Back plate of a 1.3 kg motor drive whose centre of mass lies 80 mm from the wall. In mm: x from the middle, y from the wall, z from the lower edge.

- Rail 35 × 7.5 with 1 mm lips, middle at z 149.5; the drive is tilted on.
- A sprung slider, 26.2 wide and 3.8 thick, moves down 4 to free the lower lip.
- Or M4 screws at x ±25, z 4.5 and 194.5; or through the right side at y 14.5.
- Heat sink (66 °C) at y 7: M4 threads at x −12, z 30 and 100.
- Housing walls, 67 apart inside: windows 10 high at y 3.5 to 6.5, z 25 and 95; dovetail slots at z 60 and 174.5.
- Top cover: clips at x ±16, z 168; it lifts straight up past the wall screws.
- Power board: inner face x −28.1, rear edge y 8.5.
- 50,000 a year.

The plate must hang the drive on a rail or on screws and still let the roof lift off. It is injection-moulded in PBT-GF30 V0, which stays stiff beside a 66 °C sink. A 2 mm front web is ribbed behind to a depth of 7 mm.

Two hooks reach 2.5 mm over the rail's upper lip. They share 12.75 N × 80 / 33 = 31 N, so each 12 × 2.8 mm root sees about 15.5 × 2.5 / (12 × 2.8² / 6) = 2.5 MPa. A step below the recess gives the lower lip room while the drive is tilted.

In the recess only the web is left, and the slider's channel splits it. A spar 9 mm high on each side bridges this weak place.

Barbs hold the housing, and dovetails keep its walls from spreading. The roof's two rear corners are moulded on here, so the top cover has nothing beneath the wall screws' heads. On the side screws the roof does not lift off: the upper one's head, 3.1 mm high, reaches in to x 30.2, and the cover's edge at x 32.7 strikes it by 2.5 mm. The wall then hides the cover's right latch too, so a change to the ear alone would not help. The mounting instructions therefore have a drive fixed by its side isolated from the mains, left until its link capacitors, charged to over 500 V, have discharged, and only then taken off its screws, before the roof is opened. Both screws need only be slackened: the drive is lifted 6 mm, its top swings off as the upper head, 8 mm wide, passes the ear's 9.5 mm hole, and the lower slot, open below, then lifts off its screw. The price is that wires too short to follow must be undone first.

CAD program (build123d, mm):

```python
"""Back plate. The wall is the plane y = 0 and forward is -y: what lies 7 from the wall is at y = -7 here."""

import math
from build123d import *

WIDTH = 70
HEIGHT = 200
HALF = WIDTH / 2
TOP = 179
WALL, RIB = 2, 1.4
DRAFT, LONG_DRAFT = 1, 0.5
PLAY, CLEARANCE = 0.2, 0.5  # between faces that fit, and between those that only pass
COVER_BARB = 0.8
LAND = 0.6
ROOT, CORNER = 0.5, 1  # radii at the foot of a rib and between two walls
REAR_WALL = 1.5  # the side walls at their rear edge; they thicken with the draft
REAR_WINDOW_YS, REAR_WINDOW_ZS, REAR_WINDOW_HEIGHT = (-6.5, -3.5), (25, 95), 10
DOVETAIL_ZS, DOVETAIL_WIDTHS, DOVETAIL_DEPTH, DOVETAIL_LEAD = (60, 174.5), (2.4, 4.4), 3, 8  # keep the side walls from spreading, far enough from the snaps to let those spring
RELEASE_SLOT = (0.6, 6)  # lets a blade in behind each rear snap
PLATE_HALF, PLATE_Y = HALF - REAR_WALL - PLAY, -7
WEB_Y = PLATE_Y + WALL
KEYHOLE_X, KEYHOLE_Z, KEYHOLE, KEY_SLOT, KEY_RISE, KEY_DRAFT = 25, 188.5, 10, 5, 6, 3
FOOT_SLOT_Z, FOOT_EAR_Z = 4.5, 9.5
EAR_Y, EAR_Z, EAR_WALL, EAR_RADIUS, EAR_HOLE_Y, EAR_HOLE = -22, 182, 1.8, 3, -14.5, 9.5
POCKET_XS, POCKET_ZS = (15, 18.3), (189.5, 197.5)
DIP_WIDTH, DIP_DEPTH = 22, 2
CELL_XS, CELL_ZS, CELL_HEIGHT = ((4, 17.6), (19, 31.6)), [25 * k for k in range(1, 5)], 23.6  # ribbing behind
CELL_CORNER, CELL_BEVEL, HOOK_WALL = 0.75, 3, 3
RAIL_Z, RAIL_RECESS, RAIL_SLOT = 149.5, 35.3, 1.3  # DIN foot for the top-hat rail 35 x 7.5 with lips of 1, EN 60715
RAIL_LOW, RAIL_HIGH = RAIL_Z - RAIL_RECESS / 2, RAIL_Z + RAIL_RECESS / 2
RAIL_RELIEF = (3.5, 3.2)  # depth and height of the step that the rail's lower lip enters while the drive is hooked on
HOOK_X, HOOK_Y, HOOK_WIDTH, HOOK_REACH, HOOK_WINDOW = 21, -1, 12, 2.5, 4
GUIDE_HEIGHT, CLIP_RIB_X = 4, 15.5  # ribs for the power board's rear edge and the top cover
EAVE_X, EAVE_Y = 20, -11.2  # the roof's rear corners stay on the back plate, so that the top cover lifts past the wall screws
SPAR_X, SPAR_WALL, SPAR_HEIGHT = CELL_XS[1][1], 1.8, 9  # carry the flange and the hooks across the rail's recess
CHANNEL_Y = -2.8
HEAD_WIDTH = 26.2
HEAD_ZS = (185, 191)
STEM_WIDTH = 20.6
FOOT_ZS, SLIDER_TRAVEL = (118, 129), 4
CATCH_WIDTH = 12
CATCH_ROOT_Z = 125
SPRING_OUTER = 4
SPRING_FITTED = 20
SPRING_Z = FOOT_ZS[0] - SPRING_FITTED
ROOF_Z = TOP - WALL  # a level that lies within the falling roof from end to end
ROOF_RIB = 1.2
SINK_X = -16
SINK_BASE = 8
SINK_ZS = (16, 134)
SINK_SCREW_X = SINK_X + SINK_BASE / 2
REAR_SCREW_ZS = (30, 100)
MODULE_SIZE = (33.8, 44, 12)
GREASE = 0.1
FAN_Z = 152
FAN_HEIGHT = 20
FAN_FLANGE = 3.5
FAN_TOP = FAN_Z + FAN_HEIGHT
CLIP_Z = FAN_TOP - FAN_FLANGE
POWER_X = SINK_X - GREASE - MODULE_SIZE[2]  # parts side of the power board
POWER_FAN_NOTCH = (-76, 148)
CLEAR_M4 = 4.5
CUT = Mode.SUBTRACT
SIDES = (-1, 1)


def front(y):
    """The plane at y that looks forward; its coordinates are x and z."""
    return Plane.XZ.offset(-y)


def side(x):
    """The plane at x that looks to the right; its coordinates are y and z."""
    return Plane.YZ.offset(x)


def level(z):
    """The plane at z that looks up; its coordinates are x and y."""
    return Plane.XY.offset(z)


def span(middle, size):
    return middle - size / 2, middle + size / 2


def flip(hand, pair):
    return hand * pair[0], hand * pair[1]


def lean(length, angle=LONG_DRAFT):
    return length * math.tan(math.radians(angle))


def inside(y):
    """Half the width between the housing's side walls."""
    return HALF - REAR_WALL - lean(-y)


def patch(plane, us, vs, radius=0):
    """Sketch of a rectangle between two pairs of limits."""
    with BuildSketch(plane) as sketch:
        with Locations((sum(us) / 2, sum(vs) / 2)):
            Rectangle(abs(us[1] - us[0]), abs(vs[1] - vs[0]))
        if radius:
            fillet(sketch.vertices(), radius)
    return sketch.sketch


def figure(plane, *corners):
    """Sketch of a polygon."""
    with BuildSketch(plane) as sketch:
        Polygon(*corners, align=None)
    return sketch.sketch


def discs(plane, diameter, places=((0, 0),)):
    """Sketch of like circles."""
    with BuildSketch(plane) as sketch:
        with Locations(*places):
            Circle(diameter / 2)
    return sketch.sketch


def arched(plane, crown, *corners):
    """Sketch of a symmetric outline: the corners of its right half, and an arc from the last one through the crown."""
    left = [(-u, v) for u, v in corners]
    with BuildSketch(plane) as sketch:
        with BuildLine():
            Polyline(*left[::-1], *corners)
            ThreePointArc(corners[-1], (0, crown), left[-1])
        make_face()
    return sketch.sketch


def keyhole(plane, at, diameter):
    """Sketch of a pear-shaped keyhole for an M4 screw."""
    with BuildSketch(plane) as sketch:
        with Locations(at):
            Circle(diameter / 2)
        with Locations((at[0], at[1] + KEY_RISE / 2)):
            SlotCenterToCenter(KEY_RISE, KEY_SLOT, rotation=90)
        neck = at[1] + math.sqrt(diameter**2 - KEY_SLOT**2) / 2
        fillet(sketch.vertices().filter_by_position(Axis.Y, neck - 0.01, neck + 0.01), KEY_SLOT / 2)
    return sketch.sketch


def open_slot(plane, u):
    """Sketch of a screw slot in the lower edge."""
    with BuildSketch(plane) as sketch:
        with Locations((u, 0)):
            SlotCenterToCenter(2 * FOOT_SLOT_Z, KEY_SLOT, rotation=90)
    return sketch.sketch


def drafted(sketch, amount, angle, mode=Mode.ADD):
    """Extrudes a sketch with draft; at a positive angle it narrows as it goes."""
    solids = []
    for face in sketch.faces():
        way = face.normal_at() * math.copysign(1, amount)
        with BuildPart() as prism:
            extrude(face, abs(amount), dir=way)
            draft([wall for wall in prism.faces() if abs(wall.normal_at().dot(way)) < 0.5], Plane(face.center(), z_dir=way), angle)
        solids.append(prism.part)
    add(solids, mode=mode)


def creases(shape, way):
    """The edges at which two faces meet at an angle: outside (1) or inside (-1) corners."""
    met, found = {}, ShapeList()
    for face in shape.faces():
        for edge in face.edges():
            normal = face.normal_at(edge @ 0.5)
            if way * normal.cross(met.setdefault(edge, normal)).dot(edge % 0.5) > 0.5:
                found.append(edge)
    return found


def hollows(shape):
    return creases(shape, -1)


def dovetails(play):
    """Sketch of the keys on both sides of the back plate: each widens outward through the housing's wall."""
    neck, head = [width / 2 + play for width in DOVETAIL_WIDTHS]
    flank = [(PLATE_HALF - CORNER, neck), (inside(0) + ROOT, neck), (HALF, head)]
    with BuildSketch(front(0)) as sketch:
        with Locations(*[(0, z) for z in DOVETAIL_ZS]):
            Polygon(*[(x, -half) for x, half in flank], *flank[::-1], align=None)
        mirror(about=Plane.YZ)
    return sketch.sketch


def cell(*corners):
    """Sketch of a hollow behind the back plate."""
    with BuildSketch() as sketch:
        Polygon(*corners, align=None)
        fillet(sketch.vertices(), CELL_CORNER)
    return sketch.sketch


def back_cells():
    """Sketch of all that is cored out of the back plate."""
    rim, ear_x, stem_x, head_x = CELL_XS[1][1], HALF - EAR_WALL, STEM_WIDTH / 2 + WALL, POCKET_XS[0]
    (inner_x, outer_x), eye = span(KEYHOLE_X, KEY_SLOT + 2 * RIB), KEYHOLE / 2 + RIB
    low, high = CELL_ZS[0] - CELL_HEIGHT / 2, CELL_ZS[-1] + CELL_HEIGHT / 2
    neck_z, eye_x, eye_z, head_z = KEYHOLE_Z + KEY_RISE, KEYHOLE_X - eye, KEYHOLE_Z - eye, POCKET_ZS[0] - RIB
    # The field under the rail, and small cells round the keyholes and slots
    paired = [(xs, span(z, CELL_HEIGHT)) for xs in CELL_XS for z in CELL_ZS]
    paired += [((head_x, rim), (high + RIB, RAIL_LOW - RAIL_RELIEF[1] - RIB)),
               ((POCKET_XS[1] + ROOF_RIB, inner_x), (neck_z, HEIGHT - RIB)),
               (span(KEYHOLE_X, KEY_SLOT), (FOOT_SLOT_Z + KEY_SLOT / 2 + RIB, low - RIB))]
    single = [(span(0, 2 * (CELL_XS[0][0] - RIB)), (low, SPRING_Z - WALL)), ((-inner_x, inner_x), (WALL, low - RIB)),
              ((-rim, -outer_x), (neck_z, HEIGHT - WALL)), ((-rim, -outer_x), (WALL, low - RIB))]
    flange = [(stem_x, RAIL_HIGH + HOOK_WALL), (rim, RAIL_HIGH + HOOK_WALL), (rim, eye_z + CELL_BEVEL), (rim - CELL_BEVEL, eye_z), (eye_x + CELL_BEVEL, eye_z),
              (eye_x, eye_z + CELL_BEVEL), (eye_x, head_z), (head_x, head_z), (head_x, ROOF_Z), (stem_x, ROOF_Z)]
    with BuildSketch(front(0)) as cells:
        add([patch(Plane.XY, xs, zs, CELL_CORNER) for xs, zs in single])
        for hand in SIDES:
            add([patch(Plane.XY, flip(hand, xs), zs, CELL_CORNER) for xs, zs in paired])
            add(cell(*[(hand * x, z) for x, z in flange[::hand]]))
        # Behind the roots of the ears
        add(cell((outer_x, WALL), (ear_x, WALL), (ear_x, FOOT_EAR_Z - WALL), (rim, FOOT_EAR_Z), (rim, low - RIB), (outer_x, low - RIB)))
        add(cell((rim, KEYHOLE_Z - WALL), (ear_x, KEYHOLE_Z - WALL), (ear_x, HEIGHT - WALL), (outer_x, HEIGHT - WALL), (outer_x, neck_z), (rim, neck_z - CELL_BEVEL)))
    return cells.sketch


channel_depth, ear_x, seat_z = CHANNEL_Y - PLATE_Y, HALF - EAR_WALL, ROOF_Z - lean(-PLATE_Y)
with BuildPart() as plate:
    drafted(patch(front(PLATE_Y), (-PLATE_HALF, PLATE_HALF), (0, HEIGHT), CORNER), PLATE_Y, DRAFT)
    # Ribs that catch the top cover, a spar along each side, and a rib behind the power board
    for hand in SIDES:
        drafted(patch(front(PLATE_Y), span(hand * CLIP_RIB_X, RIB), (CLIP_Z, seat_z)), GUIDE_HEIGHT, DRAFT)
        drafted(patch(front(PLATE_Y), span(hand * SPAR_X, SPAR_WALL), (SINK_ZS[0], seat_z)), SPAR_HEIGHT, DRAFT)
    drafted(patch(front(PLATE_Y), span(POWER_X + PLAY + RIB / 2, RIB), (SINK_ZS[0], POWER_FAN_NOTCH[1])), GUIDE_HEIGHT, DRAFT)
    fillet(hollows(plate).filter_by(Axis.Z), ROOT)
    # The roof's rear corners
    for hand in SIDES:
        drafted(patch(front(PLATE_Y), flip(hand, (EAVE_X, PLATE_HALF)), (seat_z - PLAY / 2, seat_z + WALL)), PLATE_Y - EAVE_Y, LONG_DRAFT)
    # Ears for mounting on the side; the drive comes off these screws before its roof is opened
    for zs in ((EAR_Z, HEIGHT), (0, FOOT_EAR_Z)):
        with BuildSketch(side(ear_x)) as ear:
            Polygon((0, zs[0]), (0, zs[1]), (EAR_Y, zs[1]), (EAR_Y, zs[0]), align=None)
            fillet(ear.vertices().group_by(Axis.X)[0], EAR_RADIUS)
        extrude(amount=EAR_WALL)
        with BuildSketch(level(zs[0])):
            add(patch(Plane.XY, (ear_x - WALL, ear_x), (PLATE_Y - WALL, 0)))
            with Locations((ear_x - WALL, PLATE_Y - WALL)):
                Circle(WALL, mode=CUT)
        extrude(amount=zs[1] - zs[0])
        extrude(figure(level(zs[0]), (ear_x, PLATE_Y - WALL), (ear_x, EAR_Y), (ear_x + lean(PLATE_Y - WALL - EAR_Y, DRAFT), EAR_Y)), zs[1] - zs[0], mode=CUT)
    extrude(keyhole(side(ear_x), (EAR_HOLE_Y, KEYHOLE_Z), EAR_HOLE), EAR_WALL, mode=CUT)
    extrude(open_slot(side(ear_x), EAR_HOLE_Y), EAR_WALL, mode=CUT)
    # Keyholes, pockets and the finger dip of the upper flange; open slots in the lower one
    for hand in SIDES:
        drafted(keyhole(front(PLATE_Y), (hand * KEYHOLE_X, KEYHOLE_Z), KEYHOLE), PLATE_Y, -KEY_DRAFT, mode=CUT)
        drafted(patch(front(PLATE_Y), flip(hand, POCKET_XS), POCKET_ZS, ROOT), WEB_Y, DRAFT, mode=CUT)
        drafted(open_slot(front(PLATE_Y), hand * KEYHOLE_X), PLATE_Y, DRAFT, mode=CUT)
    extrude(arched(front(0), HEIGHT - DIP_DEPTH, (DIP_WIDTH / 2, HEIGHT)), -PLATE_Y, mode=CUT)
    # Channel of the slider
    for width, zs in ((HEAD_WIDTH, (TOP, HEIGHT + 1)), (STEM_WIDTH, (FOOT_ZS[0], HEAD_ZS[0])),
                      (HEAD_WIDTH, (FOOT_ZS[0] - SLIDER_TRAVEL, FOOT_ZS[1])), (SPRING_OUTER, (SPRING_Z, FOOT_ZS[0]))):
        drafted(patch(front(CHANNEL_Y), span(0, width + 2 * PLAY), zs), channel_depth, -LONG_DRAFT, mode=CUT)
    drafted(patch(front(0), span(0, CATCH_WIDTH + 1), (CATCH_ROOT_Z - SLIDER_TRAVEL - CLEARANCE, RAIL_Z)), -CHANNEL_Y, DRAFT, mode=CUT)
    # Rail recess with its step and two fixed hooks, each over its moulding window
    drafted(patch(front(WEB_Y), (-WIDTH, WIDTH), (RAIL_LOW, RAIL_HIGH)), WEB_Y, -LONG_DRAFT, mode=CUT)
    drafted(patch(front(-RAIL_RELIEF[0]), (-WIDTH, WIDTH), (RAIL_LOW - RAIL_RELIEF[1], RAIL_Z)), -RAIL_RELIEF[0], -DRAFT, mode=CUT)
    lip_y, tip_z = WEB_Y + RAIL_SLOT, RAIL_HIGH - HOOK_REACH
    for hand in SIDES:
        extrude(figure(side(hand * HOOK_X), (lip_y, RAIL_HIGH + 1), (lip_y, tip_z + LAND + PLAY), (lip_y + LAND, tip_z), (HOOK_Y, tip_z + PLAY),
                       (HOOK_Y + PLAY, RAIL_HIGH + 1)), HOOK_WIDTH / 2, both=True)
        extrude(patch(front(WEB_Y), span(hand * HOOK_X, HOOK_WIDTH + 1), (RAIL_HIGH - HOOK_WINDOW, RAIL_HIGH)), WALL, mode=CUT)
    # Cored out from behind
    with BuildPart(mode=CUT) as cores:
        drafted(back_cells(), -WEB_Y, DRAFT)
        fillet(cores.edges().group_by(Axis.Y)[0], ROOT)
    extrude(discs(front(WEB_Y), CLEAR_M4, [(SINK_SCREW_X, z) for z in REAR_SCREW_ZS]), WALL, mode=CUT)
    # Dovetails and barbs for the housing, with a release slot behind each barb
    drafted(dovetails(0), DOVETAIL_DEPTH, DOVETAIL_LEAD)
    catch_y, root_x = REAR_WINDOW_YS[1] - PLAY, PLATE_HALF - PLAY
    barb = [(root_x, catch_y), (inside(0) + COVER_BARB, catch_y), (inside(0) + COVER_BARB, catch_y - LAND), (root_x, PLATE_Y)]
    for hand in SIDES:
        for z in REAR_WINDOW_ZS:
            extrude(figure(level(z), *[(hand * x, y) for x, y in barb]), REAR_WINDOW_HEIGHT / 2 - PLAY, both=True)
            slot = [(PLATE_HALF - RELEASE_SLOT[0], 0), (PLATE_HALF, -DOVETAIL_DEPTH), (PLATE_HALF, 0)]
            extrude(figure(level(z), *[(hand * x, y) for x, y in slot]), RELEASE_SLOT[1] / 2, both=True, mode=CUT)

result = plate.part
```
